- Seals a robot's motor room where a fixed cable tube ends in the turning forearm.
- Datum: the wall's face toward the motor room, distances forward. The bush goes in from that side, into a 44 mm hole through about 9 mm of aluminium wall, and turns with the wall.
- The tube is polished steel, 38 mm outside and 36 mm inside. It enters from the motor room and ends at 6 mm. Its end is chamfered.
- Seal: a standard O-ring, 38 × 2.5 mm, greased.
- Turns ±200° about the tube at up to 470°/s.
- A torch cable with 32 mm plugs is pulled through tube and bush.
- Room: 185 mm radius in front belongs to the wrist, 214 mm away.
- 30 a year.

The bush rubs on a steel tube for its whole life with little grease, so it is turned from acetal, which slides well on steel and can be pressed into aluminium without scoring it.

It is 44.08 mm where it sits in the wall, a press of 0.08 mm. Acetal creeps and the press slackens with time, so the bush goes in wet with liquid gasket, which seals its outside. A 48 mm collar, 8 mm long, stays in the motor room, so the bush can't be dragged forward with a cable. On the tube it has 0.15 mm of play all round.

The O-ring's groove is in the collar, where 3 mm of acetal is left outside it. It is 42 mm across, which leaves 2 mm for a 2.5 mm ring: a squeeze of one fifth, enough to seal and still easy to turn. It is 3.2 mm wide, so the ring has room to spread. The collar's mouth is tapered to guide the tube in.

At 8 mm, past the tube's end, the bore steps in to 36 mm. This lip lines up with the tube's inside, so a cable plug doesn't catch on the end.

The part in FreeCAD (millimetres):

```python
"""Front guide bush."""

import FreeCAD as App
import Part
from FreeCAD import Vector

TIGHT = 0.08

GUIDE_D = 38
GUIDE_BORE = 36
GUIDE_HOLE_D = 44
GUIDE_GROOVE_D = 42
GUIDE_GROOVE_Z = (-5.2, -2)
GUIDE_COLLAR = 8
GUIDE_PLAY = 0.15
GUIDE_LEAD = 1.5
FRONT_BUSH = [(GUIDE_D / 2 + 1.5, -GUIDE_COLLAR), (24, -GUIDE_COLLAR), (24, 0), ((GUIDE_HOLE_D + TIGHT) / 2, 0), ((GUIDE_HOLE_D + TIGHT) / 2, 12), (GUIDE_HOLE_D / 2 - 0.5, 13), (GUIDE_BORE / 2 + 2.5, 13),
              (GUIDE_BORE / 2, 10), (GUIDE_BORE / 2, 8), (GUIDE_D / 2 + GUIDE_PLAY, 8), (GUIDE_D / 2 + GUIDE_PLAY, GUIDE_LEAD - GUIDE_COLLAR)]


def rod(d, z0, z1):
    return Part.makeCylinder(d / 2, z1 - z0, Vector(0, 0, z0))


def lathe(profile):
    points = [Vector(r, 0, z) for r, z in profile]
    face = Part.Face(Part.makePolygon(points + points[:1]))
    return face.revolve(Vector(0, 0, 0), Vector(0, 0, 1), 360)


bush = lathe(FRONT_BUSH)
bush = bush.cut(rod(GUIDE_GROOVE_D, *GUIDE_GROOVE_Z))

result = bush
Part.show(result)
```
